The feeder's neutral cable, 6 AWG to 350 kcmil (17.3 mm over its strands), has to be joined to an aluminium neutral plate. It carries up to 250 A.

The plate has a 14.3 mm hole for one 1/2-13 bolt with 27 mm washers. Take that hole as the origin and the plate's face as z = 0; the cable arrives from +y, parallel to the plate. Terminal bars stand on both sides with their inner faces at x = ±35. A screw head 12.8 mm across sits at x = -22, y = -29.

The installer cuts the cable square, strips it and clamps it with a hexagon key from the front; no crimping tool. Warm indoor air and daily load cycles, so the joint must not work loose by unequal expansion. One to a panel, 3,000 a year.

Aluminium on an aluminium plate expands alike, so the lug is forged in 6061-T6, drilled, tapped and tinned. Forging gives a thin tang and a tall barrel in one piece without milling most of a block away. It asks for 3° of draft.

The tang is 30 mm wide and 8 mm thick. Between bolt and barrel that is nearly 240 mm², about 1 A/mm² at 250 A. The barrel starts 20 mm from the bolt, so the 27 mm washer and a socket clear it.

A 20 mm bore, 28 mm deep, takes the largest cable with room for splayed strands. Its axis is 15 mm above the plate, which leaves 5 mm of metal below. The barrel is 40 mm high, so that the 5/8-18 clamping screw has 15 mm of thread above the bore. The screw enters from the front, 15 mm behind the mouth, over the middle of the stripped end.

CAD program (CadQuery, mm):

```python
"""Neutral lug. A tall barrel on a one-hole tang; the origin is under the hole."""

import math
import cadquery as cq

FORGE_DRAFT = 3
UN58_18 = (15.88, 1.411)
NEMA_END = 16
LUG_TANG, LUG_W, LUG_L, LUG_H = 8, 30, 38, 40
LUG_HOLE, LUG_BORE, LUG_DEPTH, LUG_AXIS, LUG_SCREW = 14.5, 20, 28, 15, 23
ONE_HOLE_LUG = (-NEMA_END, 20, LUG_W, LUG_H)


def lug_forging(tail, neck, wide, high):
    """A tang from y = tail and a barrel from y = neck, on the contact face z = 0."""
    end = neck + LUG_L
    foot = cq.Sketch().rect(wide, end - tail).vertices().fillet(5)
    forging = (
        cq.Workplane("XY", origin=(0, (tail + end) / 2, 0))
        .placeSketch(foot)
        .extrude(high, taper=FORGE_DRAFT)
    )
    lean = (high - LUG_TANG) * math.tan(math.radians(FORGE_DRAFT))
    outline = (
        cq.Workplane("YZ", origin=(-wide, 0, 0))
        .polyline([(tail, 0), (tail, LUG_TANG), (neck, LUG_TANG), (neck + lean, high), (end, high), (end, 0)])
        .close()
        .extrude(2 * wide)
        .edges(cq.selectors.NearestToPointSelector((0, neck, LUG_TANG)))
        .fillet(3)
        .edges(cq.selectors.NearestToPointSelector((0, neck + lean, high)))
        .fillet(3)
    )
    return forging.intersect(outline)


_, neck, _, high = ONE_HOLE_LUG
hole = cq.Workplane("XY").circle(LUG_HOLE / 2).extrude(high, both=True)
bore = cq.Workplane("XZ", origin=(0, neck + LUG_L, LUG_AXIS)).circle(LUG_BORE / 2).extrude(LUG_DEPTH)
screw = cq.Workplane("XY", origin=(0, neck + LUG_SCREW, high)).circle(UN58_18[0] / 2).extrude(LUG_AXIS - high)

result = lug_forging(*ONE_HOLE_LUG).cut(hole).cut(bore).cut(screw)
```
